On a carriage that carries a robot at 20°, this piece supports the low end of a sloping rail above a level one. Both rails are 30 mm slotted profiles in the same upright plane. Measured from the level rail's top, the sloping rail's underside is 92.4 mm up at the piece's centreline and rises at 20° toward the rear. The piece carries up to 300 N downward from robot, frame and gusts. It has to be joined to both rails with hand tools, outdoors if need be. One is needed for each of 500 carriages a year.

A short strut in pure compression would work in almost any section, so the joints decide. The same 30 × 30 mm slotted profile as the rails lies flush with their sides. A flat plate can then bridge post and sloping rail, and a corner bracket holds the foot, all with nuts in the slots and no drilled holes.

The foot is sawn square. The top is sawn at 20°, so that the rail rests on the whole face and not on one edge. The post is 92.4 mm high at its centreline, about 87 mm at the front and 98 mm at the rear.

The section has about 324 mm², so 300 N gives less than 1 MPa. Two saw cuts make the piece.

CAD program (build123d, mm):

```python
"""Front post."""

from functools import cache
from math import cos, radians, sqrt, tan
from build123d import *

CELL = 30
SLOT_W, SLOT_LIP, SLOT_ROOM, SLOT_DEPTH, SLOT_WEB = 8.2, 2, 16.5, 9.2, 2
CORE_D, CORNER_HOLE_D, CORNER_HOLE_AT, PROFILE_R = 6.8, 4.2, 11.6, 2
TILT, RAIL_HEIGHT = 20, 790
LEVEL_Z = 365
POST_Y = {"Front post": -785, "Left front post": -750, "Middle post": 50, "Rear post": 590}


@cache
def profile_section(cells=1):
    """30 x 30 or 30 x 60 slotted profile, its long side along Y."""
    face, floor, web = CELL / 2, CELL / 2 - SLOT_DEPTH, SLOT_WEB / sqrt(2)
    half = [(face, SLOT_W / 2), (face - SLOT_LIP, SLOT_W / 2), (face - SLOT_LIP, SLOT_ROOM / 2), (SLOT_ROOM / 2 + web, SLOT_ROOM / 2), (floor, floor - web)]
    slot = half + [(u, -v) for u, v in reversed(half)]
    reach = (cells - 1) * face
    with BuildSketch() as section:
        RectangleRounded(CELL, cells * CELL, PROFILE_R)
        with Locations(*[Location((0, y), turn) for y in {-reach, reach} for turn in (0, 180)], Location((0, reach), 90), Location((0, -reach), -90)):
            Polygon(*slot, align=None, mode=Mode.SUBTRACT)
        with Locations(*[(0, y) for y in {-reach, reach}]):
            Circle(CORE_D / 2, mode=Mode.SUBTRACT)
        with GridLocations(2 * CORNER_HOLE_AT, 2 * (CORNER_HOLE_AT + reach), 2, 2):
            Circle(CORNER_HOLE_D / 2, mode=Mode.SUBTRACT)
        if cells == 2:
            waist = face - SLOT_ROOM / 2 - SLOT_LIP
            quarter = [(face - SLOT_LIP, waist), (face - waist - web, waist), (floor - web, SLOT_DEPTH)]
            upper = quarter + [(-u, v) for u, v in reversed(quarter)]
            Polygon(*upper, *[(-u, -v) for u, v in upper], align=None, mode=Mode.SUBTRACT)
    return section.sketch


def under_slope(y, depth):
    """The height at y of a plane that lies this deep under the sloping rail's top."""
    return RAIL_HEIGHT + y * tan(radians(TILT)) - depth / cos(radians(TILT))


POST_L = {name: under_slope(y, CELL) - LEVEL_Z - CELL / 2 for name, y in POST_Y.items()}
name = "Front post"

with BuildPart() as length:
    extrude(profile_section(), POST_L[name] + CELL)
    split(bisect_by=Plane(Location((0, 0, POST_L[name]), (TILT, 0, 0))), keep=Keep.BOTTOM)

result = length.part
```
